On a pipe crawler a small lidar rides above a round sensor housing, and this piece joins the two. Datum: the housing's axis, on its rear-facing step; x across, y up, depth backward, in mm.

1. The step is a flat ring from 78 to 93 across. Behind it the housing goes on at 78 across.
2. It has two M3 threads on a 43 radius, 25 degrees either side of the top.
3. The lidar's box has a flat underside at y 68. Its foot lies at depth 0 to 8 and is screwed down from above, M3, at x ±33.2. The rest of the box overhangs both ways, at its top up to 25 ahead of the step.
4. Someone may lean on the lidar: 150 N downward, up to 24 behind the step or 25 ahead of it.
5. Wet sewer air.
6. It is carried on a lift, so weight counts.
7. Ten a year.

Leaning on the lidar does two things: it pushes the bracket down and peels its top backward or, from the lidar's front, tips it ahead. The shape answers both.

The lower edge is cut to a 78.2 mm arc, so the bracket sits astride the housing like a saddle and the push goes into the housing and not into the screws. Its legs reach down to y 27, 12 mm below the screws. The peeling moment of 150 N × 24 mm then pulls each screw with 3600 / 12 / 2 = 150 N, about 30 MPa in an M3. A lean at the front tips the bracket about the step's rim, only 7 mm above the screws: 150 × 25 / 7 / 2 = 268 N each, about 53 MPa, which they bear too.

On top, a shelf 8 mm thick runs 24 mm back under the lidar's box. Two threads, 7 mm deep, take the box's foot. They lie 4 mm behind the bracket's front edge, so a lean at the front pulls each with 150 × 25 / 4 / 2 = 469 N, about 93 MPa in the screw, which also holds.

I mill it from a block of 6061-T6, as a folded sheet would have neither the saddle nor depth for threads. It is tumbled and black anodised. The screw heads bear in shallow spot faces.

The model, in build123d:

```python
"""Lidar bracket. z points ahead from the housing's first step and y up, so here UP means ahead, DOWN backward and AFT up."""

import math
from build123d import *

SIDES = (1, -1)
UP = (0, 0, 1)
DOWN = (0, 0, -1)
AFT = (0, 1, 0)
CUT = Mode.SUBTRACT
PITCH = {2: 0.4, 2.5: 0.45, 3: 0.5, 4: 0.7, 5: 0.8, 6: 1.0, 8: 1.25}
CLEAR = {2: 2.4, 2.5: 2.9, 3: 3.4, 4: 4.5, 5: 5.5}
STEP_D = (93, 78, 51)
BRACKET_X, BRACKET_TOP, BRACKET_T, BRACKET_LEG, BRACKET_SHELF, BRACKET_SCREW_R, BRACKET_EAR_X = 36.5, 68, 8, 27, 24, 43, 33.2


def polar(r, angle):
    return (r * math.cos(math.radians(angle)), r * math.sin(math.radians(angle)))


def on(point, way):
    """The place at a point whose z looks along way."""
    return Plane(point, z_dir=way).location


def outline(*points):
    """A polygon through (u, v) or, with a rounded corner, (u, v, radius)."""
    face = Face(Wire.make_polygon([p[:2] for p in points]))
    for u, v, r in (p for p in points if len(p) == 3):
        face = face.fillet_2d(r, [face.vertices().sort_by_distance((u, v, 0))[0]])
    return face


def box(u0, u1, v0, v1):
    return outline((u0, v0), (u1, v0), (u1, v1), (u0, v1))


def disc(d, u=0.0, v=0.0):
    return Face(Wire.make_circle(d / 2, Plane((u, v, 0))))


PLAN = Plane.XY


def slab(plane, sketch, start, end, mode=Mode.ADD):
    """Extrudes a sketch between two distances from its plane."""
    extrude(plane.offset(start) * sketch, amount=end - start, dir=plane.z_dir, mode=mode)


def drilled(points, way, d, depth):
    """Holes from points on a face that looks along way."""
    with Locations(*[on(p, way) for p in points]):
        Cylinder(d / 2, depth, align=(Align.CENTER, Align.CENTER, Align.MAX), mode=CUT)


def tapped(points, way, d, depth):
    """Blind threads, drilled on for the tap's lead."""
    drilled(points, way, d, depth)
    drilled(points, way, d - PITCH[d], depth + 2.5 * PITCH[d])


def at_z(spots, z):
    return [(u, v, z) for u, v, *_ in spots]


BRACKET_SCREWS = [polar(BRACKET_SCREW_R, 90 + s * 25) for s in SIDES]

with BuildPart() as bracket:
    slab(PLAN, box(-BRACKET_X, BRACKET_X, BRACKET_LEG, BRACKET_TOP) - disc(STEP_D[1] + 0.2), -BRACKET_T, 0)
    slab(PLAN, box(-BRACKET_X, BRACKET_X, BRACKET_TOP - BRACKET_T, BRACKET_TOP), -BRACKET_SHELF, 0)
    drilled(at_z(BRACKET_SCREWS, 0), UP, CLEAR[3], BRACKET_T)
    drilled(at_z(BRACKET_SCREWS, -BRACKET_T), DOWN, 6, 1)
    tapped([(s * BRACKET_EAR_X, BRACKET_TOP, -BRACKET_T / 2) for s in SIDES], AFT, 3, 7)

result = bracket.part
```
